This is the swivel axle of the trailing caster under a 1.6 kg toy robot.

Heights in mm from the underside of the fork's roof, where the axle enters from below; the floor is at -26.

- Fork: hole 3.95, 5 long, from 0 to 5. The axle must turn with it and must not let it drop off when the robot is lifted.
- Washer from 5 to 5.8.
- Plastic bush in the robot from 5.8 to 18, bore 4.2 or more. The axle turns in it without end.
- An E-clip, DIN 6799 size 3.2, 0.6 thick, goes on above the bush.
- The roller turns below, its top at -5.
- Load when a child tips the robot back: 16 N upward, 6 off the axis, and 8 N of drag at the floor.
- Indoors, some damp from floor cleaning.
- 20,000 a year.

At 20,000 a year a headed steel pin is cheaper than a turned one, and the shape suits it: one diameter and one head, with a groove cut afterwards. C10C heads well, and zinc plating deals with the damp.

The shank is 4.0 mm, a press fit of 0.05 mm in the fork, to which a knurl adds 0.15 mm. The head, 7 mm across and 1.3 mm thick, lies under the fork's roof, so the fork hangs on the head when the robot is lifted and doesn't depend on the press fit. It leaves 3.7 mm to the roller.

At the bottom of the bush the worst moment is 16 × 6 + 8 × 31.8 = 350 N mm. On a 4 mm shank, with a section modulus of 6.3 mm³, that is 56 MPa, little for steel.

The groove is 3.2 mm across and starts at 18.2 mm, so the clip sits 0.2 mm above the bush and the caster swivels freely. The pin ends at 20.4 mm, which leaves 1.55 mm of steel beyond the groove.

CAD program (CadQuery, mm):

```python
"""Caster stem. Its knurl, on the 5 mm of shank in the fork, is not drawn."""

import cadquery as cq

FORK_TOP = 28
STEM_D = 4
STEM_CLIP_Z = 44.2


def turned(profile):
    """A solid of revolution through (radius, height) points."""
    return cq.Workplane("XZ").polyline(profile).close().revolve(360, (0, 0, 0), (0, 1, 0))


def stem_profile():
    """Radius and height of the headed stem, from under its head."""
    r, end = STEM_D / 2, STEM_CLIP_Z + 2.2 - FORK_TOP + 2
    return [(0, -1.3), (3.2, -1.3), (3.5, -1), (3.5, 0), (r, 0), (r, end - 0.4), (r - 0.4, end), (0, end)]


stem = turned(stem_profile())
groove = STEM_CLIP_Z - FORK_TOP + 2
stem = stem.cut(
    turned([(1.6, groove), (3, groove), (3, groove + 0.65), (1.6, groove + 0.65)])
)  # for DIN 6799 3.2

result = stem
```
